Carry 3 A at 20 kV DC from a cable plug in air to a push-on contact in vacuum, through an alumina insulator. Heights are from the insulator's vacuum tip face. A Kovar cap with a 2.5 mm bore from −0.8 to +3.5 must be sealed gas-tight to this part near 780 °C; it is the only fixing. Below it, a 2.8 mm passage runs from −1.2 to −26.1 and opens into a 6 mm well. There the plug's socket, made for a 2.4 mm pin, comes up to −27.1 and needs 5 mm of grip. The vacuum contact also fits a 2.4 mm pin and needs 9 mm above the cap; fitting it pushes with 20 N. The terminal sees −196 to 300 °C, and 600 are made a year.

Both contacts want 2.4 mm, and so does the cap's bore with its 0.05 mm a side for filler. One straight rod at stock wire diameter therefore does the whole job, with no joint in the current's path. Only the ends are turned.

Kovar matches the cap, so the brazed ring stays tight through the temperature range. It conducts poorly for a metal, but 3 A over 4.52 mm² is only 0.66 A/mm². The rod has about 5 milliohms and gives off 3² × 0.005 = 0.045 W.

The length is 45.6 mm: down to −32.1 for the socket's 5 mm, and up to +13.5, which leaves 10 mm free above the cap. Both ends are full hemispheres. They lead into the contacts and leave no sharp edge to raise the field. A plain rod has no shoulder, so a fixture must set its height during brazing.

The part in build123d (millimetres):

```python
"""Conductor. Origin: the tip of the air end, at -32.1 in the brief's heights; z runs toward the vacuum.

Levels (_Z) count from the flange's sealing face, 42.1 below the insulator's tip face.
"""

from build123d import *

TIP_Z = 55.6
MOUTH_Z = -46
PLUG_NOSE_L = 61
PLUG_GRIP = 5  # socket on pin; the plug's earthed outer tube makes first and breaks last, with these two 21 apart
PIN_D = 2.4
CONTACT_Z = MOUTH_Z + PLUG_NOSE_L - PLUG_GRIP  # air end, free in the insulator's well
PIN_L = TIP_Z - CONTACT_Z

with BuildPart() as conductor:
    with BuildSketch(Plane.XZ):
        with Locations((0, PIN_L / 2)):
            SlotOverall(PIN_L, PIN_D, rotation=90)
        split(bisect_by=Plane.YZ)
    revolve(axis=Axis.Z)

result = conductor.part
```
